- Sits behind the left front lamp's lens on a mobile robot, holds the light source and spreads its light evenly over the lens.
- Lens window, projected along the robot, as distance from the centre line toward the robot's own left and height above the floor: corners at (116, 209), (346, 209), (361, 236) and (132, 236) mm.
- The lens has a flange 5 mm wider than the window all round. Its back follows the robot's round nose, at about 513 mm radius, and tightens near the outer end.
- Light source: a flexible, self-adhesive LED strip, about 238 × 10 × 2.5 mm, 24 V, 3 W, with a 3 mm lead at its outer end.
- No stray light may leak into the body, where cameras and scanners work.
- Indoor use; it carries nothing but the strip.
- One per robot, 800 a year.

Even light needs distance and a bright inside, so this is a white trough, open to the lens, with the LED strip on its floor. It is injection moulded in white ABS: the colour reflects without paint, and the part is small enough for a cheap mould. But white ABS only 1.5 mm thick lets a few per cent of the light through, and bare walls would glow into the body. So the outside is painted opaque black, all but the rim, which stays bare for the bond. The paint is a grade made for ABS, which strong solvents would craze, and a mask over the mouth and a plug in the lead's hole keep rim and hollow clean.

The outer edge follows the lens' flange, and draft brings it up to 2 mm inside that at the outer end. The rim is cut to the same curve as the flange's back, so the two can be bonded all round with no gap for light. The walls are 1.5 mm, which keeps the hollow at least 1.5 mm outside the window, and the rim stays hidden behind the cover.

The floor lies 12 mm behind the mouth and is curved round the robot's axis. The flexible strip therefore lies flat on it and stays about 9.5 mm from the lens along most of its length.

The sides have 0.6° of draft toward the floor. Inside corners are 1 mm and outside ones 2.5 mm, which keeps the wall even. A 4.5 mm hole near the outer end lets the lead out, and a dab of black neutral-cure silicone closes the 0.75 mm left round it to light.

The model, in CadQuery:

```python
"""Left light box."""

import math
import cadquery as cq


def lean(height, degrees):
    return height * math.tan(math.radians(degrees))


SKIRT_TOP = 57
SIDE_TOP = 195
HALF_WIDTH, FRONT_R, SIDE_R = 407, 531, 4800
SKIN_DRAFT = 1.2
NOSE_ROWS = [(SIDE_TOP, 7, 140), (275, 5, 140)]  # height, lean of the nose, front corner
WALL = 3
LAP_GAP = 0.2
BOND = 0.1
DARK = WALL + LAP_GAP  # the dark covers lie this far inside the silver ones
LINING = DARK + WALL
HEAD_LAMP = [(116, 209, 6), (346, 209, 9), (361, 236, 6), (132, 236, 9)]
LENS_FLANGE = 5
LENS_BACK = 1.5
LENS_DRAFT = 0.6
BOX_DEPTH, BOX_WALL, BOX_CORNER, BOX_LEAD_HOLE = 12, 1.5, 1, 4.5  # light boxes behind the lenses
BOX_MOUTH = LINING + 2 * BOND + LENS_BACK
BOX_FLOOR = BOX_MOUTH + BOX_DEPTH


def skin_row(z):
    """Half width, front radius and front corner of the silver skin."""
    a, b = NOSE_ROWS
    nose, corner = (u + (v - u) * (z - a[0]) / (b[0] - a[0]) for u, v in zip(a[1:], b[1:]))
    draft = lean(z - SKIRT_TOP, SKIN_DRAFT)
    return HALF_WIDTH - draft, FRONT_R - draft - nose, corner


def plan(z, inset):
    """The front of the body's outline at a height: a round end and two rounded corners, closed straight across."""
    half, front, corner = skin_row(z)
    side_centre = cq.Vector(0, half - SIDE_R)
    y = ((front - corner) ** 2 - (SIDE_R - corner) ** 2 + side_centre.y**2) / (2 * side_centre.y)
    centre, r = cq.Vector(math.sqrt((front - corner) ** 2 - y * y), y), corner - inset
    a, b = centre.normalized(), (centre - side_centre).normalized()
    start, middle, end = centre + a * r, centre + (a + b).normalized() * r, centre + b * r
    return (
        cq.Workplane("XY", origin=(0, 0, z))
        .moveTo(start.x, -start.y)
        .threePointArc((front - inset, 0), (start.x, start.y))
        .threePointArc((middle.x, middle.y), (end.x, end.y))
        .lineTo(end.x, -end.y)
        .threePointArc((middle.x, -middle.y), (start.x, -start.y))
        .close()
        .val()
    )


def skin(inset):
    """The front of all that lies further inside the silver skin than inset."""
    return cq.Workplane(obj=cq.Solid.makeLoft([plan(row[0], inset) for row in NOSE_ROWS], True))


def lamp_outline(lamp, grow):
    outline = cq.Wire.makePolygon([cq.Vector(y, z) for y, z, _ in lamp], close=True)
    for y, z, r in lamp:
        corner = min(outline.Vertices(), key=lambda v: (v.Center() - cq.Vector(y, z)).Length)
        outline = outline.fillet2D(r, [corner])
    return cq.Sketch().face(outline.offset2D(grow)[0])


def box_floor(lamp, inset):
    """The cone that lies so far inside the round end of the skin, behind a lamp."""
    low, high = min(z for _, z, _ in lamp) - 2 * LENS_FLANGE, max(z for _, z, _ in lamp) + 2 * LENS_FLANGE
    return (
        cq.Workplane("YZ")
        .polyline([(0, low), *[(skin_row(z)[1] - inset, z) for z in (low, high)], (0, high)])
        .close()
        .revolve(360, (0, 0, 0), (0, 1, 0))
    )


def box_plug(lamp, grow):
    """A light box's hollow, grown by so much, drawn in with draft from the end of the robot to its rounded floor."""
    return (
        cq.Workplane("YZ", origin=(FRONT_R, 0, 0))
        .placeSketch(lamp_outline(lamp, LENS_FLANGE - BOX_WALL + grow))
        .extrude(-220, taper=LENS_DRAFT)
        .cut(box_floor(lamp, BOX_FLOOR + grow))
        .edges()
        .filter(lambda e: e.BoundingBox().xmax < FRONT_R - 1)  # the rim of the floor
        .fillet(BOX_CORNER + grow)
    )


def box_lead_hole(lamp):
    """A hole through the floor, near the outer end of the LED strip."""
    strip_end = sorted(y for y, _, _ in lamp)[2] - 4
    height = sum(z for _, z, _ in lamp) / 4
    return (
        cq.Workplane("YZ", origin=(280, 0, 0))
        .center(strip_end - 8, height)
        .circle(BOX_LEAD_HOLE / 2)
        .extrude(300)
    )


# white inside; painted opaque black outside, all but the rim
trough = (
    box_plug(HEAD_LAMP, BOX_WALL)
    .intersect(skin(BOX_MOUTH))
    .cut(box_plug(HEAD_LAMP, 0))
    .cut(box_lead_hole(HEAD_LAMP))
)

result = trough
```
